Two of these carry the cutter tower of a door jig along a pair of 12 mm hardened rods, one part to each rod, and each must run freely in wood dust when the user pushes 100 N at an arm of 300 mm, half of that moment falling on each part. The tower's plate is 48 mm wide along the travel and lies 14 mm above the rod's axis, touching on 4 mm rims at both edges and a 14 mm spine between; a hand lever's M6 stud comes down through it 21 mm outboard of the rod, ends 14 mm below the plate's underside and pulls with about 2 kN. Cutters pass as close as 14 mm inboard of the rod's axis, length along the rod is limited to 70 mm, and the yearly need is 10,000.

Jamming comes first. Plain bushes at 0.15 friction, even 70 mm apart, give 2 x 0.15 x 300 / 70 = 1.3 times the push in drag, so they lock. Two sealed ball bushings, 19 mm across and 28 mm long, cut it to about a tenth. They are pressed into a 60 mm barrel, 0.5 mm below each end so that nothing strikes them. The barrel's 13 mm radius clears the cutters.

The plate sits on a raised land 47 mm long, which reaches both rims. Resisting 15 N m then needs 15,000 / 23.3 = 640 N from the lever, well under its 2 kN.

An outboard wing carries the stud. Its thread is a steel M6 nut in a hexagonal pocket under the lug, because aluminium threads would wear with daily locking. The nut pulls up against 6 mm of metal, and glue keeps it in.

The body is die-cast A380, painted, with drafted sides and cores where barrel and wing would make thick metal.

The model, in OpenSCAD:

```openscad
// Slider. The bore lies along x; the wing and its lug reach out to +y.

$fn = 96;
eps = 0.001;

GRIP = 0.01;
DRAFT = 1.5;
CORE_DRAFT = 2.5;
M6_CLEAR = 6.6;
SLIDER_L = 60;
BARREL_R = 13;
WING_W = 27;
WING_T = 7;
SLIDER_EDGE = 0.7;
LUG_L = 23;
LUG_W = 33;
LUG_T = 16;
STUD_Y = 21;
LAND_L = 47;  // raised seat, under both rims of the plate
LAND_H = 1;
WELL_L = 34;  // cored under the plate
WELL_W = 5;
WELL_Y = 10.5;
WELL = 4.5;
LINER_D = 19;
LOCK_NUT_AF = 10;  // ISO 4032 M6
LOCK_NUT_H = 5.2;
LOCK_NUT_Z = 8;
NUT_PLAY = 0.4;  // across the flats of the nut in its pocket

// A pocket that widens from its rounded floor.
module cored(width, height, depth, slope = CORE_DRAFT) {
    corner = 1.2;
    floor_r = 0.8;
    steps = 16;
    top = depth + eps;
    centre = [corner + floor_r * (tan(slope) - 1 / cos(slope)), floor_r];
    hull()
        for (x = [-1, 1], y = [-1, 1])
            translate([x * (width / 2 - corner), y * (height / 2 - corner), 0])
                rotate_extrude()
                    polygon(concat(
                        [[0, 0]],
                        [for (i = [0:steps])
                            let (a = -90 + i * (90 - slope) / steps)
                            centre + floor_r * [cos(a), sin(a)]],
                        [[corner + top * tan(slope), top], [0, top]]
                    ));
}

// A convex outline that narrows upwards; it starts eps below z = 0.
module drafted(height, slope) {
    hull() {
        translate([0, 0, -eps])
            linear_extrude(eps) children();
        translate([0, 0, height - eps])
            linear_extrude(eps) offset(delta = -height * tan(slope)) children();
    }
}

under = BARREL_R - WING_T;
end = SLIDER_L / 2;
root_r = 1.5;
root = [
    (BARREL_R + root_r + (under - root_r) * sin(DRAFT)) / cos(DRAFT),
    under - root_r
];  // centre of the fillet under the wing

// Section of barrel and wing in y and z, drawn in by inset.
function section(inset) = concat(
    [for (i = [0:$fn])
        let (a = -DRAFT - i * (270 - DRAFT) / $fn)
        (BARREL_R - inset) * [cos(a), sin(a)]],
    [[LUG_W + 1, BARREL_R - inset], [LUG_W + 1, under + inset]],
    [for (i = [0:24])
        let (a = 90 + i * (90 - DRAFT) / 24)
        root + (root_r + inset) * [cos(a), sin(a)]]
);

// barrel and wing, with rounded ends
module barrel_and_wing() {
    flat = end - SLIDER_EDGE;
    stations = concat(
        [for (a = [-90:6:0])
            [-flat + SLIDER_EDGE * sin(a), SLIDER_EDGE * (1 - cos(a))]],
        [for (a = [0:6:90])
            [flat + SLIDER_EDGE * sin(a), SLIDER_EDGE * (1 - cos(a))]]
    );
    n = len(section(0));
    last = len(stations) - 1;
    polyhedron(
        points = [for (s = stations) for (p = section(s[1])) [s[0], p[0], p[1]]],
        faces = concat(
            [[for (j = [n - 1:-1:0]) j]],
            [for (k = [0:last - 1], j = [0:n - 1])
                let (next = (j + 1) % n)
                [(k + 1) * n + next, (k + 1) * n + j, k * n + j, k * n + next]],
            [[for (j = [0:n - 1]) last * n + j]]
        ),
        convexity = 4
    );
}

// lug, narrower towards its foot
foot = LUG_L / 2 - LUG_T * tan(DRAFT);
module lug() {
    translate([0, LUG_W + 1, 0])
        rotate([90, 0, 0])
            linear_extrude(LUG_W + 1)
                polygon([
                    [-LUG_L / 2, BARREL_R],
                    [LUG_L / 2, BARREL_R],
                    [foot, BARREL_R - LUG_T],
                    [-foot, BARREL_R - LUG_T]
                ]);
}

// plan outline; its slanted sides run on past the ends of the barrel
side_x = LUG_L / 2 + 3 * (end - LUG_L / 2);
side_y = LUG_W - 3 * (LUG_W - WING_W);
module plan_outline(inset, width) {
    intersection() {
        offset(delta = -inset)
            polygon([
                [-side_x, -LUG_W],
                [side_x, -LUG_W],
                [side_x, side_y],
                [LUG_L / 2, LUG_W],
                [-LUG_L / 2, LUG_W],
                [-side_x, side_y]
            ]);
        square([width, 4 * LUG_W], center = true);
    }
}

// Rounded at the ends of the slider, sharp at the corners of the lug.
module plan_slice(inset) {
    offset(r = SLIDER_EDGE) offset(delta = -SLIDER_EDGE)
        plan_outline(inset, SLIDER_L + 2 * eps);
    plan_outline(inset, LUG_L + 2);
}

module plan() {
    hull() {
        translate([0, 0, BARREL_R])
            linear_extrude(eps) plan_slice(0);
        translate([0, 0, -2 * BARREL_R])
            linear_extrude(eps) plan_slice(3 * BARREL_R * tan(DRAFT));
    }
}

// raised seat and the well in it
module land() {
    translate([0, (WING_W + 2) / 2, BARREL_R])
        drafted(LAND_H, 10)
            offset(r = 2) offset(delta = -2)
                square([LAND_L, WING_W], center = true);
}

module well() {
    translate([0, WELL_Y, BARREL_R + LAND_H - WELL])
        cored(WELL_L, WELL_W, WELL, 4);
}

// bore for the two ball bushings
module bore() {
    translate([-end - 1, 0, 0])
        rotate([0, 90, 0])
            cylinder(d = LINER_D - GRIP, h = SLIDER_L + 2);
}

// lug cored from below, with the nut pocket and stud hole above
nut_floor = LOCK_NUT_Z - LOCK_NUT_H;
module core() {
    translate([0, STUD_Y, nut_floor])
        rotate([180, 0, 0])
            cored(2 * (LUG_W - STUD_Y) - 7, LUG_L - 7, LUG_T);
}

nut_mouth = LOCK_NUT_AF + NUT_PLAY + 2 * LOCK_NUT_H * tan(DRAFT);
module nut_pocket() {
    translate([0, STUD_Y, nut_floor])
        drafted(LOCK_NUT_H, DRAFT)
            circle(d = nut_mouth / cos(30), $fn = 6);
}

module stud_hole() {
    translate([0, STUD_Y, -BARREL_R])
        cylinder(d = M6_CLEAR, h = 3 * BARREL_R);
}

difference() {
    union() {
        intersection() {
            union() {
                barrel_and_wing();
                lug();
            }
            plan();
        }
        land();
    }
    well();
    bore();
    core();
    nut_pocket();
    stud_hole();
}
```
